Two places in a school rangefinder need something bolted upright on a flat surface, and one piece must do for both. With two in each kit, 20,000 are needed a year.

Measure from the outer corner where upright and base meet.
- Base: four M4 screws in a 16 mm square, on a beam 24 mm wide with holes on an 8 mm grid, or on a plate with the same square.
- Upright, first use: a sensor board on three M4 screws, 8 mm apart, 26 mm up.
- Upright, second use: a target disc on two M4 screws, 16 mm apart, 26 mm up. Allow for a knock of 10 N at the disc's centre, 42 mm up.
- In other models the upright carries a gearmotor with a 7 mm boss and two M3 holes 17 mm apart.
- Its width must not exceed the beam's.

Both legs are 30 mm long and 24 wide, with a 3 x 3 grid of holes at 8 mm centred 18 mm from the corner. The rows fall at 10, 18 and 26 mm. The outer holes of the base form the 16 mm square, and the upright's top row takes board or disc.

The middle hole of each leg is 8 mm, which clears the motor's boss. The 4.2 mm holes beside it are 16 apart, and their play is enough for M3 screws at 17. Four of the upright's holes are lengthened to 5.6 mm.

The row with the 8 mm hole is the weak one, since only 7.6 mm of width remains. A 10 N knock bends it with 10 x 24 = 240 N mm. In 2 mm sheet the modulus is 5.1 mm³ and the stress 47 MPa, against about 190 at yield.

5052-H32 takes the 2 mm inside radius without cracking. One progressive die pierces, notches and bends the piece. The free corners are rounded 1.5 mm.

The part in CadQuery (millimetres):

```python
"""Angle bracket."""

import cadquery as cq

PITCH = 8
HOLE = 4.2  # clears M4
BIG_HOLE = 8  # clears the gearmotor's 7 mm boss
SHEET = 2
BEND_R = 2
BEAM_W = 24
ANGLE_L, ANGLE_MID, ANGLE_SLOT_L, CORNER_R = 30, 18, 5.6, 1.5

# L section, bent at the corner and rounded at the tips
part = (
    cq.Workplane("YZ")
    .polyline([
        (0, 0),
        (ANGLE_L, 0),
        (ANGLE_L, SHEET),
        (SHEET, SHEET),
        (SHEET, ANGLE_L),
        (0, ANGLE_L),
    ])
    .close()
    .extrude(BEAM_W / 2, both=True)
    .edges(cq.selectors.NearestToPointSelector((0, SHEET, SHEET)))
    .fillet(BEND_R)
    .edges(cq.selectors.NearestToPointSelector((0, 0, 0)))
    .fillet(BEND_R + SHEET)
    .edges("|Y and >Z")
    .fillet(CORNER_R)
    .edges("|Z and >Y")
    .fillet(CORNER_R)
)

# upright: round holes, with slots in the two lower rows of the outer columns
upright = cq.Workplane("XZ", origin=(0, 0, ANGLE_MID))
part = (
    part.copyWorkplane(upright)
    .circle(BIG_HOLE / 2)
    .cutBlind(-SHEET)
    .copyWorkplane(upright)
    .pushPoints([(0, -PITCH), (-PITCH, PITCH), (0, PITCH), (PITCH, PITCH)])
    .circle(HOLE / 2)
    .cutBlind(-SHEET)
    .copyWorkplane(upright)
    .center(0, -PITCH / 2)
    .rarray(2 * PITCH, PITCH, 2, 2)
    .slot2D(ANGLE_SLOT_L, HOLE, 90)
    .cutBlind(-SHEET)
)

# toe: round holes only
toe = cq.Workplane("XY", origin=(0, ANGLE_MID, 0))
part = (
    part.copyWorkplane(toe)
    .rarray(PITCH, PITCH, 3, 3)
    .circle(HOLE / 2)
    .cutBlind(SHEET)
    .copyWorkplane(toe)
    .circle(BIG_HOLE / 2)
    .cutBlind(SHEET)
)

result = part
```
